This cap closes the top of a press cylinder of 63 mm bore, guides its 20 mm rod and passes its air. Measured outward from the barrel's end, the piston stops 6.5 mm inside; a cushion needle with M6 thread and a G3/8 fitting enter one side at 6 and 12 mm, 9 mm to either side of the axis; a steel stop ring, 30 to 33 mm in diameter, lands at 42 mm; and four 9.5 mm tie rods on a 56.5 mm square end in sleeve nuts 13.5 mm across and 19 mm long. Inside go a 20 × 26 × 15 mm bush, a 28 mm rod seal, a 26 mm wiper and a 33 mm cushion seal for the piston's nose, 26 mm across and 17 mm long; unoiled air at 8 bar and the stop ring each load the cap with 2,240 N, and 300 are needed a year.

At 300 a year a casting die would not pay, so the cap is milled from 75 mm square 6061 bar and turned at both ends. Black anodising protects it. The square leaves 2.25 mm of wall outside the 14 mm counterbores, which sink the nuts fully and leave 9 mm of metal under them.

Wiper, seal and bush need 27.5 mm of length. A boss 35 mm across and 14 mm high holds half of that, so the block is only 28 mm thick. The stop ring lands on the boss outside the 28 mm seal groove, and the wall there carries 2,240 N / 346 mm² = 6.5 MPa.

A 62.95 mm pilot with an O-ring centres the barrel. Behind the bush, a chamber 21 mm deep takes the piston's nose with 4 mm to spare. The air passage lies 4 mm nearer the barrel than the port's centre, so that it opens just past the bush. The piston stops on the rim of a dish 0.5 mm deep, which keeps the cushion's bleed open.

The part in build123d (millimetres):

```python
"""Upper cap."""

from build123d import *

UP = (Align.CENTER, Align.CENTER, Align.MIN)
DOWN = (Align.CENTER, Align.CENTER, Align.MAX)
PX = (1, 0, 0)
PY = (0, 1, 0)
PZ = (0, 0, 1)
SIDES = (-1, 1)
M6 = 6
EDGE = 0.5  # usual chamfer
G38 = 16.66
BORE = 63
CAP, CAP_H, BOLT_SQUARE = 75, 28, 56.5
BOSS_D, BOSS_H = 35, 14
PILOT_D, PILOT_H = BORE - 0.05, 6.5  # f8
BARREL_RING_D = 60
BARREL_GROOVE_W = 2.8
BARREL_RING_Z = 31
LIP_D, LAND_D = 22, 20.5
WIPER_D, WIPER_AT, WIPER_H = 26, 1.5, 3.5
ROD_SEAL_D = 28
ROD_SEAL_AT = 6.5
ROD_GROOVE_W = 4.5
BUSH_D = 26
BUSH_AT = 12.5
BUSH_L = 15
CHAMBER_D, DISH_D, DISH_DEPTH = 28, 54, 0.5
CUSHION_SEAL_D = 33
CUSHION_SEAL_Z = 28.5
CUSHION_GROOVE_W = 4
PORT_X, PORT_Z, PORT_DEPTH, PORT_CORE_D, PORT_CORE_DEPTH = 9, 16, 12.5, 15, 15.5
PASSAGE_D, PASSAGE_Z, PASSAGE_DEPTH = 6.5, 20, 31
NEEDLE_X, NEEDLE_Z, NEEDLE_BORE, NEEDLE_BORE_DEPTH, NEEDLE_TAP_DEPTH, NEEDLE_CORE_D = -9, 22, 8, 10, 19, 5
CIRCLIP_AT, CIRCLIP_T, CIRCLIP_GROOVE_D, CIRCLIP_GROOVE_W = 1.2, 0.8, 8.4, 0.9  # DIN 472, 8 x 0.8
BLEED_D, BLEED_Y, BLEED_DEPTH = 3, 18, 28.5
NEEDLE_STEM_END = 15.5
NEEDLE_L = 19.5
NEEDLE_TRAVEL = 1  # each way from half open
NEEDLE_SUNK = CIRCLIP_AT + CIRCLIP_T + NEEDLE_TRAVEL
NEEDLE_SEAT_DEPTH = NEEDLE_SUNK + NEEDLE_TRAVEL + (NEEDLE_STEM_END + NEEDLE_L) / 2
TIE_HOLE_D = 10
TIE_NUT_L = 19
TIE_NUT_SEAT_D = 14
BOLTS = [(sx * BOLT_SQUARE / 2, sy * BOLT_SQUARE / 2) for sx in SIDES for sy in SIDES]


def section(*points):
    """Half section (radius, z) of a round piece."""
    with BuildSketch(Plane.XZ) as half:
        Polygon(*points, align=None)
    return half.sketch


def ring(inner, outer, z, height):
    """Half section of a plain ring or groove between two diameters."""
    return section((inner / 2, z), (outer / 2, z), (outer / 2, z + height), (inner / 2, z + height))


def at(origin, z=PZ, x=None):
    """Places a piece with its own z (and x) along the given ways."""
    return Plane(origin, x_dir=x or (PY if z[0] else PX), z_dir=z).location


def cap_body(nose_d, nose_h):
    """The cap without its tie rod holes. The block's outer face is z = 0, the barrel runs from z = 28 toward +z, port and needle lie toward +y."""
    top = CAP_H + PILOT_H
    with BuildPart() as cap:
        Box(CAP, CAP, CAP_H, align=UP)
        chamfer(cap.edges().filter_by(Axis.Z), 1)
        Cylinder(nose_d / 2, nose_h, align=DOWN)
        Cylinder(PILOT_D / 2, top, align=UP)
        chamfer(cap.edges().group_by(Axis.Z)[0] + cap.edges().group_by(Axis.Z)[-1], EDGE)
        # Gland, cushion chamber and seal grooves
        Hole(LAND_D / 2)
        for d, z, height in ((LIP_D, 0, WIPER_AT), (WIPER_D, WIPER_AT, WIPER_H), (ROD_SEAL_D, ROD_SEAL_AT, ROD_GROOVE_W),
                             (BUSH_D, BUSH_AT, BUSH_L), (CHAMBER_D, BUSH_AT + BUSH_L, top)):
            revolve(ring(0, d, z - nose_h, height), mode=Mode.SUBTRACT)
        with Locations((0, 0, BUSH_AT + BUSH_L - nose_h)):
            Cone(BUSH_D / 2, BUSH_D / 2 + EDGE, EDGE, align=DOWN, mode=Mode.SUBTRACT)
        revolve(ring(0, CUSHION_SEAL_D, CUSHION_SEAL_Z, CUSHION_GROOVE_W), mode=Mode.SUBTRACT)
        revolve(ring(BARREL_RING_D, BORE, BARREL_RING_Z - BARREL_GROOVE_W / 2, BARREL_GROOVE_W), mode=Mode.SUBTRACT)
        # The piston stops on the rim of a shallow dish, which keeps the bleed open and lets air onto its face
        with Locations((0, 0, top)):
            Cone(DISH_D / 2 - DISH_DEPTH, DISH_D / 2, DISH_DEPTH, align=DOWN, mode=Mode.SUBTRACT)
        # ISO 228 G3/8 port and its passage into the chamber
        with Locations(at((PORT_X, CAP / 2, PORT_Z), PY)):
            Hole(G38 / 2, PORT_DEPTH)
            Hole(PORT_CORE_D / 2, PORT_CORE_DEPTH)
        with Locations(at((PORT_X, CAP / 2, PASSAGE_Z), PY)):
            Hole(PASSAGE_D / 2, PASSAGE_DEPTH)
        # Cushion bleed from the barrel past the needle's seat into the chamber, and the groove for the needle's circlip
        with Locations(at((NEEDLE_X, CAP / 2, NEEDLE_Z), PY)):
            Hole(NEEDLE_BORE / 2, NEEDLE_BORE_DEPTH)
            Hole(M6 / 2, NEEDLE_TAP_DEPTH)
            Hole(NEEDLE_CORE_D / 2, NEEDLE_SEAT_DEPTH)
            Hole(BLEED_D / 2, BLEED_DEPTH)
            with Locations((0, 0, -CIRCLIP_AT)):
                Cylinder(CIRCLIP_GROOVE_D / 2, CIRCLIP_GROOVE_W, align=DOWN, mode=Mode.SUBTRACT)
        with Locations((NEEDLE_X, BLEED_Y, top)):
            Hole(BLEED_D / 2, top - NEEDLE_Z)
    return cap.part


with BuildPart() as cap:
    add(cap_body(BOSS_D, BOSS_H))
    with Locations(*BOLTS):
        Hole(TIE_HOLE_D / 2)
        Cylinder(TIE_NUT_SEAT_D / 2, TIE_NUT_L, align=UP, mode=Mode.SUBTRACT)  # sunk sleeve nuts

result = cap.part
```
